A spectrometer must put one of three small glass filters, or none, into a light beam. A small stepper turns them.

Distances are from the motor's seat, along its shaft:
1. Shaft: 2 mm with a flat, ending at 16.
2. The beam runs parallel to the shaft, 18 mm from its axis, and is up to 6.2 mm across at 11 mm from the seat.
3. Filters: 7 mm in diameter, 2 mm thick.
4. A 6 mm inductive sensor looks at the axis from the side, 9.5 from the seat, its face 24 mm from the axis. It sees metal within 2 mm and must find one home position in each turn.
5. Room: from 6 to 17 along the shaft, and 24 mm in radius.

The motor is weak, so keep the inertia low. Light may pass only through the chosen opening. 1,200 a year.

A disc with four openings at 90 degrees does the job: three hold filters and one stays empty. Aluminium keeps it light, and black anodising keeps it dark. The disc is turned with its hub and reamed in the same chucking, so that it runs true.

The disc is 3 mm thick, enough to sink a 2 mm filter below both faces. The openings are 7.1 mm, an easy fit for bonding, and pass the 6.2 mm beam. They lie on a radius of 18 mm.

The rim is 46 mm across, which leaves 1 mm to the sensor. A notch 6 mm wide and 4 mm deep, midway between two openings, takes the metal out of the sensor's range once a turn. That is the home signal, with no added flag.

The 11 mm hub makes the bore 8 mm long, so the disc sits square on a 2 mm shaft. It also gives depth for an M3 set screw; the cross hole runs through both sides.

CAD program (FreeCAD, mm):

```python
"""Filter wheel."""

import FreeCAD as App
import Part
from FreeCAD import Vector

WHEEL_R = 18
BACK = Vector(1, 0, 0)
UP = Vector(0, 0, 1)


def round_bar(d, z0, z1):
    return Part.makeCylinder(d / 2, z1 - z0, Vector(0, 0, z0))


FILTERS = [App.Rotation(UP, a).multVec(Vector(WHEEL_R, 0, 8)) for a in (0, 90, 180, 270)]  # the first seat stays empty
VANE_GAP = App.Placement(Vector(), App.Rotation(UP, 45)) * App.Placement(
    Vector(WHEEL_R + 4, 0, 8), App.Rotation()
)  # a notch in the rim, for the home sensor

wheel = round_bar(2 * WHEEL_R + 10, 8, 11).fuse(round_bar(11, 11, 16)).removeSplitter()
wheel = wheel.cut(round_bar(2, 8, 16))
for p in FILTERS:
    wheel = wheel.cut(Part.makeCylinder(7.1 / 2, 3, p))

# The notch has a round inner end and runs out through the rim
inner_end = Part.Arc(Vector(0, 3, 0), Vector(-3, 0, 0), Vector(0, -3, 0)).toShape()
sides = Part.makePolygon([Vector(0, -3, 0), Vector(6, -3, 0), Vector(6, 3, 0), Vector(0, 3, 0)])
notch = Part.Face(Part.Wire([inner_end] + sides.Edges)).extrude(Vector(0, 0, 3))
wheel = wheel.cut(notch.transformed(VANE_GAP.toMatrix()))

wheel = wheel.cut(Part.makeCylinder(3 / 2, 12, Vector(-6, 0, 13.5), BACK))

result = wheel
Part.show(result)
```
